Inside a chiller tank, a three-turn cooling coil hangs from the lid by its two ends. The opposite side, about 200 mm away, needs holding at two places.

- Coil: 8 mm stainless tube. The three runs to be held are level, one above the other, with axes 71, 81 and 91 mm below the lid's underside.
- The part reaches the runs from inside the coil and is fixed to the stainless lid.
- Tank floor: 102 mm below the lid's underside; do not touch it.
- A float switch leaves 18 mm inward from the tube axes.
- Load: the coil weighs about 3 N; it must not shift or rattle in transport.
- Always in water-glycol, -15 to 35 °C.
- 4,000 a year, two per tank.

A flat comb, tacked to the coil, does the job: a strip 15 mm wide and 98 mm long, laser-cut from 1.5 mm stainless sheet. It welds to the lid in the same metal, with no screw in the coolant, and ends 4 mm above the tank floor.

Three slots open to one side at the coil's 10 mm pitch. They are 8.1 mm wide, so the comb slides onto the finished coil and leaves 0.05 mm round each tube. The strip's edge lies 1 mm beyond the tube axes, so each slot holds the tube at its full width, above and below.

The webs between the slots are 1.9 mm, more than the sheet's thickness, which keeps them sound under the laser. Behind the slots almost 10 mm of strip carries the load. The back edge is 14 mm from the tube axes, 4 mm short of the float switch.

Slots alone would not keep the coil from rattling: each run could knock up and down by 0.1 mm, and on the open side only the coil's own stiffness would hold it. Each of the three runs is therefore TIG-tacked to each comb, for about 3 mm along the closed end of its slot, where the torch reaches it from inside the coil. The tube's wall is only 0.8 mm, so the tacks are made with argon flowing through the coil, to keep scale out of the refrigerant, and before the coil's leak test, which then covers them too.

The part in FreeCAD (millimetres):

```python
"""Coil spacer. The origin is on the top run's axis, 71 below the lid's underside; x points into the coil, y up."""

import FreeCAD as App
import Part
from FreeCAD import Vector

SKIN = 1
SHEET = 1.5
SHELF = 185
TANK_H = 100
SPACER_H = 2
TRAY_T = 2
FLOOR_FOAM = 9
TRAY_Z = SHELF + TRAY_T
TANK_Z = TRAY_Z + 2 * FLOOR_FOAM
RIM_Z = TANK_Z + TANK_H
LID_Z = RIM_Z + SKIN + SPACER_H
COIL = (8, 0.8, 24)
COIL_PITCH = 10
COIL_TURNS = 3
COIL_Z = TANK_Z + 32

foot = -(COIL_TURNS - 1) * COIL_PITCH - 7
comb = Part.makeBox(15, LID_Z - COIL_Z - foot, SHEET, Vector(-1, foot, 0))
r = (COIL[0] + 0.1) / 2
for turn in range(COIL_TURNS):  # each run is TIG-tacked at the closed end of its slot
    y = -turn * COIL_PITCH
    end = Part.Arc(Vector(0, y - r, 0), Vector(r, y, 0), Vector(0, y + r, 0)).toShape()
    sides = Part.makePolygon([
        Vector(0, y + r, 0),
        Vector(-5, y + r, 0),
        Vector(-5, y - r, 0),
        Vector(0, y - r, 0),
    ])
    slot = Part.Face(Part.Wire([end] + sides.Edges))
    comb = comb.cut(slot.extrude(Vector(0, 0, SHEET)))

result = comb.removeSplitter()
Part.show(result)
```
